Users bolt their tools to this part, the last turning piece of a polishing robot. The tool side follows ISO 9409-1-40-4-M6: 50 mm outside spigot, 25 mm recess, four M6 and one 6 mm dowel hole on a 40 mm circle.

Along its axis, from the wrist centre outward:
- a mitre gear from 18.5 to 37.5 mm, bore 14.97 mm with a 5 mm keyway
- two angular-contact bearings, 20 mm bore, from 37.5 to 49.5 and from 51.5 to 63.5 mm, to be preloaded through their inner rings
- a 2 mm shim ring between those inner rings, its thickness picked to set the preload
- a lip seal, 26 mm bore, from 66 to 73 mm
- the housing's front face at 73 mm, with a zero mark that the dowel hole lines up with at zero, and the tool face at 85 mm

Peak loads are 40 N m about the axis and 110 N m of bending, with a 20 kg payload. Sanding water and grit reach the seal. The user has to find its zero position again by eye. 2,000 a year.

Tool face, seal track and bearing seats must run true together, so they belong to one piece of tempered 42CrMo4. It is turned, and its seats and track are ground true with each other.

The shaft steps from 15 mm at the gear to 20 mm at the bearings and 26 mm at the seal. The 20 mm seat starts at 38.5 mm, just inside the first bearing. The gear can then push on the inner ring, and one M5 end screw clamps gear and bearings against the shoulder at 63.5 mm. That applies the preload, but only while the gear is warm: cold, its 0.03 mm of interference grips the shaft with some 15 kN, more than an M5 screw can pull. So the gear is pressed on warm, and the screw is kept tight until it has cooled.

At 20 mm, 110 N m of bending gives at most 140 MPa. At 15 mm, 40 N m gives 60 MPa of shear in the full round. The 3 mm deep keyway leaves a round of 12 mm, which would see 118 MPa, about a third of what tempered 42CrMo4 bears in shear before it yields.

The seal track is hardened against grit, with a cone to lead the lip on.

The plate is 50 mm across and 11 mm thick, and its back clears the housing by 1 mm. A groove in its rim marks zero.

If the M6 threads and the dowel hole ran right through the plate, a screw or dowel that reaches in more than 12 mm would strike seal and housing. So both end 10 mm deep. Only their core holes, 5 and 5.8 mm wide, go on through the last millimetre, and neither an M6 screw nor a 6 mm dowel can pass them.

A screw that jams at the end of its thread doesn't clamp the tool, and a dowel that is too long holds the tool off its face. The user's manual must therefore limit the reach of both to 10 mm. The M6 x 20 screws of the robot's own tool adapter reach in just that far.

CAD program (CadQuery, mm):

```python
"""Tool flange."""

import cadquery as cq

FLANGE_X = 85
LEAD = 0.5  # lead-in chamfer
SEAL_LEAD = 3.5  # a lip seal rides up a cone so long and 1 high
MARK_W, MARK_DEPTH = 2, 0.5  # zero marks: two of them meet across each joint when its axis stands at zero
PITCH = {5: 0.8, 6: 1}
KEYWAY_DEPTH, KEY_HEIGHT = 3, 5  # DIN 6885, for a key 5 wide

BEARING_WIDTH = 12  # 7004
FLANGE_SEAL_BORE = 26
MITRE_SHAFT, KEY_WIDTH, KEY_LENGTH, KEY_Z = 15, 5, 16, 28
MITRE_Z0, MITRE_Z1 = 18.5, 37.5
PRELOAD_SHIM_WIDTH = 2
FLANGE_SHOULDER_X = MITRE_Z1 + BEARING_WIDTH + PRELOAD_SHIM_WIDTH + BEARING_WIDTH
FLANGE_RECESS_D = 25  # ISO 9409-1-40-4-M6
FLANGE_REACH = 10  # threads and dowel hole end here, 1 short of the plate's back, so that no screw or dowel gets through to the seal

SHAFT_END = MITRE_Z0 + 0.5
SHAFT_STEP = MITRE_Z1 + 1
PLATE_BACK = 74
PLATE_R, RECESS_R = 25, FLANGE_RECESS_D / 2


def tapped(places, m, depth):
    """Threaded holes with their deeper core holes."""
    thread = places.circle(m / 2).extrude(-depth)
    core = places.circle((m - PITCH[m]) / 2).extrude(-(depth + 2.5 * PITCH[m]))
    return thread.union(core)


profile = [
    (0, SHAFT_END),
    (MITRE_SHAFT / 2 - LEAD, SHAFT_END),
    (MITRE_SHAFT / 2, SHAFT_END + LEAD),
    (MITRE_SHAFT / 2, SHAFT_STEP),
    (10 - LEAD, SHAFT_STEP),
    (10, SHAFT_STEP + LEAD),
    (10, FLANGE_SHOULDER_X),
    (FLANGE_SEAL_BORE / 2 - 1, FLANGE_SHOULDER_X),
    (FLANGE_SEAL_BORE / 2, FLANGE_SHOULDER_X + SEAL_LEAD),
    (FLANGE_SEAL_BORE / 2, PLATE_BACK),
    (PLATE_R - LEAD, PLATE_BACK),
    (PLATE_R, PLATE_BACK + LEAD),
    (PLATE_R, FLANGE_X - LEAD),
    (PLATE_R - LEAD, FLANGE_X),
    (RECESS_R + LEAD, FLANGE_X),
    (RECESS_R, FLANGE_X - LEAD),
    (RECESS_R, FLANGE_X - 6),
    (0, FLANGE_X - 6),
]
piece = cq.Workplane("XZ").polyline(profile).close().revolve(360, (0, 0, 0), (0, 1, 0))

# tool bolts
front = cq.Workplane("XY", origin=(0, 0, FLANGE_X))
piece = piece.cut(tapped(front.polarArray(20, 45, 360, 4), 6, FLANGE_REACH))

# dowel hole
pin = cq.Workplane("XY", origin=(20, 0, FLANGE_X))
piece = piece.cut(pin.circle(3).extrude(-FLANGE_REACH))
piece = piece.cut(pin.circle(2.9).extrude(-(FLANGE_REACH + 1)))

# thread in the shaft's end
shaft_end = cq.Workplane(cq.Plane((0, 0, SHAFT_END), (1, 0, 0), (0, 0, -1)))
piece = piece.cut(tapped(shaft_end, 5, 14))

# zero mark: a groove with round ends
mark = (
    cq.Workplane("YZ", origin=(PLATE_R, 0, (74 + 79) / 2))
    .slot2D(79 - 74 + MARK_W, MARK_W, 90)
    .extrude(-MARK_DEPTH)
)
piece = piece.cut(mark)

# parallel key, on the +x side of its shaft
key = (
    cq.Workplane("YZ", origin=(MITRE_SHAFT / 2 - KEYWAY_DEPTH, 0, KEY_Z))
    .slot2D(KEY_LENGTH, KEY_WIDTH, 90)
    .extrude(KEY_HEIGHT)
)
result = piece.cut(key)
```
